- Joins a lantern's cage to its fuel tank by hand, and takes the screwed ring that holds the glass. Datum: the tank's flat top, up positive.
- The tank carries a stainless neck with an M72 x 2 female thread from +3 to +10. It should start easily and seat in about three turns.
- The cage's lower ring, 1 mm stainless sheet, lies above with its underside at +12. The collar is fixed to it for good. In the middle the ring steps down to a lip, about 65.3 mm outside, with its underside at +8.5.
- The stainless glass-holding ring has an M64 x 1.5 male thread and enters from below. It tightens on the glass with its top at +6.7, 1.8 mm short of that lip, and needs thread up to the lip for take-up.
- Five pillar ends on a 76 mm circle are peened under the ring once the collar is on, by a 6 mm punch from below. Their heads are 5.5 mm across.
- At least 140 mm² of air must pass inward beneath the collar.
- 35 N pull, 5 N·m twist, frequent unscrewing.
- 20,000 a year.

Both mating threads are stainless, and stainless on stainless galls. Brass C360 runs well against it, turns fast and takes silver braze, so this one ring carries both threads. Pilot and threads are cut from tube in one chucking, and the rim is faced afterwards.

The punch is the awkward neighbour. Its circle overlaps the M72 thread, so five 8 mm flutes are milled down the outside. They cost about 13 % of the thread and leave 0.75 mm between collar and peened heads. They also keep the braze away from the pillar holes.

A plain pilot, 69.7 mm across and 2 mm long, enters the neck before the threads meet. From there it is 2.95 turns home.

The lower face stops at +1.5. The gap beneath is 201 mm round x 1.5, about 300 mm², wherever the thread comes to rest. At the top, a 65.6 mm mouth with a rounded edge sits round the ring's lip, and the 70 mm rim stands up to the sheet.

The part in CadQuery (millimetres):

```python
"""Collar. Heights are from the lamp's floor: the tank's flat top, the brief's datum, is at 36."""

import cadquery as cq

FONT_THREAD = 72
LEAD = 0.6
NECK_TOP = 46
EDGE = 0.3  # broken edges
RING_TOP = 49
LOWER_T = 1
RING_BEND = 1.5  # inside radius of the lower ring's corners, in thicknesses; the mouth's edge is rounded to match
LIP_Z = 45.5
PILLARS = 5
COLLAR_Z, COLLAR_TOP, LIP_UNDER = 37.5, RING_TOP - LOWER_T, LIP_Z - LOWER_T  # the air passes under the collar
PILOT_D, PILOT_Z = 69.7, 39.5  # a plain pilot enters the neck before the threads meet
COLLAR_RIM_D, COLLAR_MOUTH = 70, 65.6  # the rim clears the peened ends; the mouth is centred on the ring's lip
FLUTE_D, FLUTE_CIRCLE = 8, 77  # flutes in the collar let a 6 mm punch at the pillars' ends, and keep the braze off them
RETAINER_THREAD = 64


def turned(*corners):
    """Section of a turned piece, from (diameter, height) corners."""
    return cq.Workplane("XZ").polyline([(d / 2, z) for d, z in corners]).close()


LOWER_R = RING_BEND * LOWER_T

collar = (
    turned((RETAINER_THREAD, COLLAR_Z), (PILOT_D - 2 * EDGE, COLLAR_Z), (PILOT_D, COLLAR_Z + EDGE), (PILOT_D, PILOT_Z),
           (FONT_THREAD, PILOT_Z + LEAD), (FONT_THREAD, NECK_TOP), (COLLAR_RIM_D, NECK_TOP), (COLLAR_RIM_D, COLLAR_TOP),
           (COLLAR_MOUTH, COLLAR_TOP), (COLLAR_MOUTH, LIP_UNDER), (RETAINER_THREAD, LIP_UNDER))
    .revolve(360, (0, 0, 0), (0, 1, 0))
    .faces(">Z").edges(cq.selectors.RadiusNthSelector(0)).fillet(LOWER_R)
)
flutes = (
    cq.Workplane("XY", origin=(0, 0, PILOT_Z))
    .polarArray(FLUTE_CIRCLE / 2, 0, 360, PILLARS)
    .circle(FLUTE_D / 2)
    .extrude(COLLAR_TOP - PILOT_Z)
)

result = collar.cut(flutes)
```
